Two side walls, left and right, join the ends of a small drawer box, 80 mm high and 400 mm long outside. The end walls are 12 mm thick. At each corner they have three sockets 8 mm deep, centred 13, 40 and 67 mm above the lower edge, 14 mm wide at the bottom and 10 mm at the mouth; their round backs reach 11.5 mm in from the box's outer side face. A 6 mm bottom panel, its underside 9.8 mm above the lower edge, reaches 4.5 mm into the wall. Outside, a ball slide is fixed at mid height, at the middle and 160 mm either side, by 3.5 mm screws that go 7.9 mm deep. One wall carries 40 N of contents, half of a 150 N push on the open front and half of a 200 N pull. At 600 drawers a year, that makes 1,200.

The pull tries to draw the end wall off the side, so the joint should lock in that direction. Each end therefore carries three dovetails, 8 mm long and 13.8 mm wide at the tip, with round backs that seat in the sockets with 0.1 mm to spare. A router cuts them with the wall standing upright.

Beech 12 mm thick gives the slide's screws enough wood: their pilots are 9 mm deep and leave 3 mm, so no point shows inside. The wall is 376 mm between its shoulders and 392 mm over the tails. The groove for the bottom is 5 mm deep and 6.4 mm wide, which takes plywood at its thickest. It runs straight through and comes out within the lowest tail, where the socket hides it.

The model, in FreeCAD:

```python
"""Drawer side. x runs from the inner face outward, y from mid length, z from mid height, 40 mm above the lower edge."""

import math

import FreeCAD as App
import Part
from FreeCAD import Vector

THIN_T = 6
FIT = 0.2
PANEL_GROOVE = THIN_T + 0.4  # takes plywood at its thickest
SLIDE_HOLES = (-160, 0, 160)
RUNNER_PILOT_L = 9
BOX_L = 400
BOX_H = 80
WALL = 12
BOX_GROOVE = 5
TAIL_W, TAIL_L, TAIL_T, TAIL_ANGLE, TAIL_Z = 14, 8, 4.5, 76, (-27, 0, 27)  # half-blind dovetails; TAIL_T is the straight part
PILOT = {2: 1.5, 3: 2.1, 3.5: 2.5, 4: 2.8}  # drills by screw size

SHOULDER = BOX_L / 2 - WALL
BOTTOM_Z = TAIL_Z[0]  # the groove runs out in the lowest tail


def make_tail(z):
    """Dovetail at the +y end: a straight part with a half-cone nose toward the inner face."""
    x = WALL - TAIL_T
    tip = SHOULDER + TAIL_L
    r_tip = (TAIL_W - FIT) / 2
    r_root = r_tip - TAIL_L / math.tan(math.radians(TAIL_ANGLE))

    straight = Part.Face(Part.makePolygon([
        Vector(x, SHOULDER, z - r_root),
        Vector(x, SHOULDER, z + r_root),
        Vector(x, tip, z + r_tip),
        Vector(x, tip, z - r_tip),
        Vector(x, SHOULDER, z - r_root),
    ])).extrude(Vector(TAIL_T, 0, 0))

    nose = Part.Face(Part.makePolygon([
        Vector(x, SHOULDER, z),
        Vector(x, SHOULDER, z + r_root),
        Vector(x, tip, z + r_tip),
        Vector(x, tip, z),
        Vector(x, SHOULDER, z),
    ])).revolve(Vector(x, 0, z), Vector(0, -1, 0), 180)

    return straight.fuse(nose).removeSplitter()


tails = [make_tail(z) for z in TAIL_Z]
tails += [tail.mirror(Vector(0, 0, 0), Vector(0, 1, 0)) for tail in tails]

groove = Part.makeBox(
    BOX_GROOVE, BOX_L, PANEL_GROOVE, Vector(0, -BOX_L / 2, BOTTOM_Z - PANEL_GROOVE / 2)
)

pilots = [
    Part.makeCylinder(PILOT[3.5] / 2, RUNNER_PILOT_L, Vector(WALL, y, 0), Vector(-1, 0, 0))
    for y in SLIDE_HOLES
]

side = Part.makeBox(WALL, 2 * SHOULDER, BOX_H, Vector(0, -SHOULDER, -BOX_H / 2))
side = side.multiFuse(tails).removeSplitter()
side = side.cut([groove] + pilots).removeSplitter()

result = side
Part.show(result)
```
